Five of these stand side by side at 10 mm pitch and make a push-button mains terminal; 100,000 a year.

Datum: the lower rear edge; depth d forward, height h up, in mm.
- Contact: a brass channel, d 1 to 15 and 6.7 wide, from h 5.7 to 22.4 (16.9 in front of d 9.5), with a tongue at the rear down to h 3.1. Its neck leaves upward at d 6.5 to 9.5 and widens from h 24.3.
- Leaf spring, 5.4 wide, with a bow of 1.2 inside radius around d 3.3, h 4.5.
- Button: a stem 1.5 thick, h 5.65 to 16.9, slides 2.9 through the front. It stops on the front face at d 16 with up to 100 N, and its shoulder stops at d 9.5, above h 17.
- Wire, 0.5 to 2.5 mm², from below at d 12.75, pulled with 50 N.
- A ledge, 2.8 deep and 1.5 high, supports the rear edge. Its wall stands behind the pole, at d 0.
- Cover: bars at h 0.8 to 2 and 21 to 22.2, 0.1 clear of the front face, keep the pole against that wall.
- End plate, 1 thick, on the open end of the row.

Flame-retardant, and insulating between neighbours.

The parts go in from one side, so the pole is a box open on that side, 10 × 16 × 24 mm, and its neighbour closes it. One mould core forms the whole pocket. The 1.5 mm floor insulates one pole from the next.

Poles join by two six-cornered studs, 1.6 mm over the corners, in 1.5 mm holes. Such a tight fit wants a tough plastic, hence unfilled PA6 V0 instead of a glass-filled grade.

The wire meets a 4.4 mm socket for its insulation, then a funnel into a 2.7 mm bore, and stops at h 17. A pull goes from the contact to the deck at h 5.6, and through a rebate at the rear edge into the ledge. It acts 10 mm in front of the ledge and so tips the pole forward, which the cover's upper bar holds with some 25 N. A post inside the spring's bow keeps the spring in place.

The front wall has a slot 1.8 mm wide for the button's stem. Behind the rest of it stands the contact's flange, which backs the 1 mm wall against a hard push. A second, blind opening in the entry face cores out a thick spot.

CAD program (CadQuery, mm):

```python
"""Terminal pole."""

import math

import cadquery as cq

DRAFT = 0.5  # degrees by which the box, its pocket and the post taper along X
PLAY = 0.2  # of moulded fits
RIB, LEDGE = 1.5, 3
ENTRY_Y = (3.5, 15.5)
PITCH = 10
POLE_X, POLE_D, POLE_H, POLE_WALL, POLE_FLOOR = -4.5, 16, 24, 1, 4
LEAF_SEAT, DECK, WIRE_STOP, CEILING = 3, 5.6, 17, 22.5  # levels of the pole's pocket
STUD = 1.6
STUD_HOLE = 1.5
STUD_L = 2
STUDS = ((8.8, 2.9), (13.5, 22.1))
BORE, FUNNEL, FUNNEL_L, CORE_HOLE, CORE_HOLE_Y = 2.7, 4.4, 3.9, 2.4, 7  # for 0.5 to 2.5 mm2 to IEC 60999-1, stripped 10 to 12 mm
LEAF_T = 0.3
LEAF_W = 5.4
LEAF_R = 1.2
CONTACT_T = 0.8
NECK = 3
STEM = 1.5
BOW = LEAF_R + LEAF_T
BOW_Y, BOW_Z = POLE_WALL + CONTACT_T + BOW, LEAF_SEAT + BOW
POLE_FRONT = POLE_D - POLE_WALL
CLAMP_Y, STEP_Y = POLE_FRONT - CONTACT_T, (POLE_D + NECK) / 2
ENTRY_AT = CLAMP_Y - BORE / 2 - 0.1


def span(u0, u1, v0, v1):
    """The corners of a rectangle from u0 to u1 and v0 to v1."""
    u0, u1 = sorted((u0, u1))
    v0, v1 = sorted((v0, v1))
    return [(u0, v0), (u1, v0), (u1, v1), (u0, v1)]


def pocket(points):
    """A pocket with this outline at the floor, widening by the draft towards the rim."""
    depth = POLE_FLOOR - POLE_X
    return (
        cq.Workplane(rim)
        .polyline(points).close()
        .offset2D(depth * math.tan(math.radians(DRAFT)), "intersection")
        .workplane(offset=depth)
        .polyline(points).close()
        .loft(ruled=True)
    )


def studs(x):
    """Studs from x on, for the next pole's holes."""
    return (
        cq.Workplane("YZ", origin=(x, 0, 0))
        .pushPoints([(-d, z) for d, z in STUDS])
        .polygon(6, STUD)
        .extrude(STUD_L)
    )


rim = cq.Plane.named("YZ", (POLE_X, 0, 0))
floor = cq.Plane.named("YZ", (POLE_FLOOR, 0, 0))

pole = cq.Workplane(rim).polyline(span(0, -POLE_D, 0, POLE_H)).close().extrude(PITCH, taper=DRAFT)

# pocket, with a ramp under the leaf, a stop for the wire and a slot for the contact's neck
pole = pole.cut(pocket([
    (-POLE_WALL, LEAF_SEAT), (-POLE_WALL, CEILING),
    (NECK - STEP_Y, CEILING), (NECK - STEP_Y, POLE_H), (-STEP_Y, POLE_H),
    (-STEP_Y, WIRE_STOP), (-POLE_FRONT, WIRE_STOP),
    (-POLE_FRONT, DECK), (-9, DECK), (-5.6, LEAF_SEAT),
]))
pole = pole.cut(pocket(span(-STEP_Y - 1.2, -POLE_FRONT, WIRE_STOP + 1.2, POLE_H - 3.6)))

# rebate for the base's ledge
ledge = span(0, -LEDGE, 0, RIB)
pole = pole.cut(pocket(ledge))
pole = pole.cut(cq.Workplane(floor).polyline(ledge).close().extrude(PITCH))

# post in the spring's bow
pole = pole.union(
    cq.Workplane(floor)
    .moveTo(-BOW_Y, BOW_Z)
    .circle(LEAF_R - 0.05)
    .extrude(-LEAF_W / 2 - POLE_FLOOR, taper=DRAFT)
)

# passage of the button's blade
pole = pole.cut(
    cq.Workplane(rim)
    .polyline(span(1 - POLE_FRONT, -POLE_D, DECK, WIRE_STOP)).close()
    .extrude(STEM + 2 * PLAY - 0.1)
)

pole = pole.cut(
    cq.Workplane(rim)
    .pushPoints([(-d, z) for d, z in STUDS])
    .circle(STUD_HOLE / 2)
    .extrude(STUD_L + 1)
)

# groove between the poles' entry faces
pole = pole.cut(
    cq.Workplane("YZ", origin=(POLE_X + PITCH, 0, 0))
    .polyline(span(-ENTRY_Y[0], -POLE_D, 0, 1.5)).close()
    .extrude(-1.8)
)

pole = (
    pole
    # entry: a socket for the insulation, and a funnel
    .copyWorkplane(cq.Workplane("YX", origin=(0, -ENTRY_AT, 0)))
    .hole(FUNNEL, FUNNEL_L)
    .copyWorkplane(cq.Workplane("YX", origin=(0, -ENTRY_AT, FUNNEL_L)))
    .cskHole(BORE, FUNNEL, 60, DECK - FUNNEL_L + 0.2)
    # the second opening is blind, and cores the thick end
    .copyWorkplane(cq.Workplane("YX", origin=(0, -CORE_HOLE_Y, 0)))
    .hole(CORE_HOLE, 2.4)
)

pole = pole.union(studs(POLE_X + PITCH))

result = pole
```
